Two folding blades pivot on this hub, which sits on a drone motor; 2,000 a year.

Datum: the motor's top face and axis.

- **Motor:** four M4 threads on a 28 mm circle at 45°, and a 16 mm centring head, 3 mm high. From the head an 8 mm post rises through the hub to the top plate.
- **Blade pivots:** M6 bolts from above, 37 mm either side of the axis. Each clamps a 10 mm bush that stands from 10.5 to 22.3 mm up, under a top plate.
- **Blade roots:** 19 mm wide with a round end, from 11.8 to 21.8 mm up, with a spring and a washer below. In flight they point outward. Folded, they turn 90° to either side, and must stop there.

At 3,600 rpm each blade pulls outward with 1.6 kN. Thrust is 137 N and torque 5.8 N m. Depots change blades with hexagon keys, so the threads see repeated use.

The pull of the blades decides this part. Suppose the hub had to hold one alone, without help from the top plate. Then 1.6 kN acts 13.3 mm above the middle of its floor, or 21 N m. On a section 19 mm wide and 7 mm thick that bends with 137 MPa and stretches with 12 MPa. That is under a third of what 7075-T6 yields at, and the strong alloy also suits the M6 threads. It is milled from flat bar in two set-ups and anodised.

The ends rise to 10.5 mm, where the bushes stand, which gives the bolts up to 10.5 mm of thread. The middle is 7 mm thick, and the M4 heads sink 3.5 mm into it.

Two walls, 4 mm thick, rise to 18.5 mm and stand 0.1 mm from the roots' round ends. The round end turns past its wall, and the straight side of a folded blade lies against it. The 16.05 mm bore centres the hub.

CAD program (CadQuery, mm):

```python
"""Propeller hub."""

import cadquery as cq

SIDES = (1, -1)
CLEAR = {3: 3.4, 4: 4.5, 5: 5.5, 6: 6.6}  # clearance holes of metric screws
BLADE_PIVOT = 37
ROOT_D = 19
SHAFT_HEAD = (16, 3)
HUB_D = 40
HUB_T = 7
HUB_SEAT = 10.5
HUB_SCREW_R = 14
HUB_BLEND = 6
HUB_STOP = (4, 8)
HUB_WELL = BLADE_PIVOT - ROOT_D / 2 - 0.1 - HUB_STOP[0]  # from the axis to each stop
HUB_BORE, HUB_SINK = SHAFT_HEAD[0] + 0.05, (7.5, 3.5)


def hub_plate():
    arms = cq.Workplane("XY").slot2D(2 * BLADE_PIVOT + ROOT_D, ROOT_D, 90).extrude(HUB_SEAT)
    corners = cq.selectors.BoxSelector(
        (-ROOT_D / 2 - 1, -HUB_D / 2, 0), (ROOT_D / 2 + 1, HUB_D / 2, HUB_SEAT)
    )
    return (
        cq.Workplane("XY")
        .circle(HUB_D / 2)
        .extrude(HUB_SEAT)
        .union(arms)
        .edges("|Z")
        .edges(corners)
        .fillet(HUB_BLEND)
    )


def hub_stops():
    """Two walls against which the stowed blades lie."""
    return (
        cq.Workplane("XY")
        .pushPoints([(0, s * (HUB_WELL + HUB_STOP[0] / 2)) for s in SIDES])
        .rect(ROOT_D, HUB_STOP[0])
        .extrude(HUB_SEAT + HUB_STOP[1])
    )


well = (
    cq.Workplane("XY")
    .workplane(offset=HUB_T)
    .rect(2 * HUB_D, 2 * HUB_WELL)
    .extrude(HUB_SEAT)
)
bore = cq.Workplane("XY").circle(HUB_BORE / 2).extrude(HUB_T)
pivots = (
    cq.Workplane("XY")
    .pushPoints([(0, s * BLADE_PIVOT) for s in SIDES])
    .circle(3)
    .extrude(HUB_SEAT)
)

result = (
    hub_plate()
    .union(hub_stops())
    .cut(well)
    .cut(bore)
    .cut(pivots)
    .copyWorkplane(cq.Workplane("XY", origin=(0, 0, HUB_T)))
    .polarArray(HUB_SCREW_R, 45, 360, 4)
    .cboreHole(CLEAR[4], HUB_SINK[0], HUB_SINK[1])
)
```
